Fitters reach the plugs on a hydraulic pump through an opening in the flat top of a roller's sheet cover, and this lid closes it. From the opening's centre, x rearward, the hole measures 156 along x by 210 across. M5 weld nuts under the cover sit at x -78, 20, 50 and 78, in two rows 115 either side. The cover ends 105 ahead of the centre, a lamp bracket starts 102 behind it, and air slots begin 163 to the left. Rain, mud and the odd boot land on it. Two hundred are needed each year.

A flat panel is enough here, laser-cut from 3 mm S235 with no folds.

At 180 by 250 it laps the opening by 12 mm at front and rear and by 20 mm along the two sides where the screws are. That puts the screws 10 mm from both the opening and the panel's edge, and leaves 12 mm to the lamp bracket and 38 to the air slots.

Eight 5.5 mm holes match the weld nuts, so a fitter needs one key and no spanner below. The corners are rounded 8 mm.

The part in OpenSCAD (millimetres):

```openscad
// Hatch.

$fn = 96;

eps = 0.01;

NEAR = -1;
FAR = 1;
SIDES = [NEAR, FAR];
CLEAR_5 = 5.5;
SHEET_T = 3;
HATCH = [180, 250];
HATCH_R = 8;
HATCH_SCREWS = [for (x = [-78, 20, 50, 78], s = SIDES) [x, s * (HATCH[1] / 2 - 10)]];

module rounded_rectangle(size, r) {
    offset(r = r)
        square([size[0] - 2 * r, size[1] - 2 * r], center = true);
}

difference() {
    linear_extrude(height = SHEET_T)
        rounded_rectangle(HATCH, HATCH_R);
    for (p = HATCH_SCREWS)
        translate([p[0], p[1], -eps])
            cylinder(h = SHEET_T + 2 * eps, d = CLEAR_5);
}
```
